- Covers the outer face of a floor sweeper's driven wheel and turns with it, up to 150 rpm.
- Two per machine, 3,000 a year.
- Datum: the wheel's axis and the flat outer face of its rim, radius 66. The tyre, radius 76, ends 1 mm behind that face.
- The rim has five M4 threads, 9 deep, evenly spaced on a 114 mm circle.
- A round badge, just under 32 mm across, is stuck on the middle.
- The machine runs along walls and shelves. Its brushes reach 71 mm beyond the rim face, and the cap must stay well inside that.
- Indoors, with dust, knocks and wet wiping. It is in plain view.

It carries no load but gets knocked and is always seen, so I choose ABS, which is tough and comes out of the tool coloured. At 3,000 a year a small, simple injection tool is justified: everything draws along the wheel's axis, without slides.

The cap is a dome 138 mm across and 21 mm high. A rounded form slides off a shelf post where a square edge would catch. It overlaps the rim by 3 mm and hides its edge, yet clears the tyre, which ends lower.

The wall is mostly 2.5 mm. The five screw wells have that thickness at their floors, so each head clamps plastic that lies directly on the rim. The wells are 8.2 mm wide at the floor for a 7.6 mm head and have 1.5° of draft.

A recess 32 mm across and 0.6 mm deep centres the badge and protects its edge.

CAD program (CadQuery, mm):

```python
"""Wheel cap."""

import math
import cadquery as cq

CAP_R = 69
CAP_H = 21
CAP_WALL = 2.5
CAP_SCREW_R = 57
CAP_SCREW_ANGLE = 56


def cap_form(inset):
    form = (
        cq.Workplane("XZ")
        .polyline([
            (CAP_R - inset, -inset),
            (CAP_R - 0.4 - inset, 7 - inset * 0.56),
            (46 - inset * 0.28, CAP_H - inset),
            (0, CAP_H - inset),
            (0, -inset),
        ])
        .close()
        .revolve(360, (0, 0, 0), (0, 1, 0))
    )
    form = form.edges("%CIRCLE").edges(cq.selectors.RadiusNthSelector(1)).fillet(5 - inset)
    form = form.edges(">Z").fillet(14 - inset)

    low = CAP_WALL - inset * 1.001
    r = (8.2 + 1.6 * inset) / 2
    height = 25 - low
    pin = cq.Solid.makeCone(r, r + height * math.tan(math.radians(1.5)), height)
    pins = (
        cq.Workplane("XY", origin=(0, 0, low))
        .polarArray(CAP_SCREW_R, CAP_SCREW_ANGLE, 360, 5)
        .eachpoint(lambda loc: pin.moved(loc))
    )
    return form.cut(pins)


# seat of the badge
badge_seat = cq.Workplane("XY", origin=(0, 0, CAP_H - 0.6)).circle(32 / 2).extrude(1.6)

screw_holes = (
    cq.Workplane("XY", origin=(0, 0, -1))
    .polarArray(CAP_SCREW_R, CAP_SCREW_ANGLE, 360, 5)
    .circle(4.5 / 2)
    .extrude(5)
)

cap = cap_form(0).cut(cap_form(CAP_WALL)).cut(badge_seat).cut(screw_holes)

result = cap
```
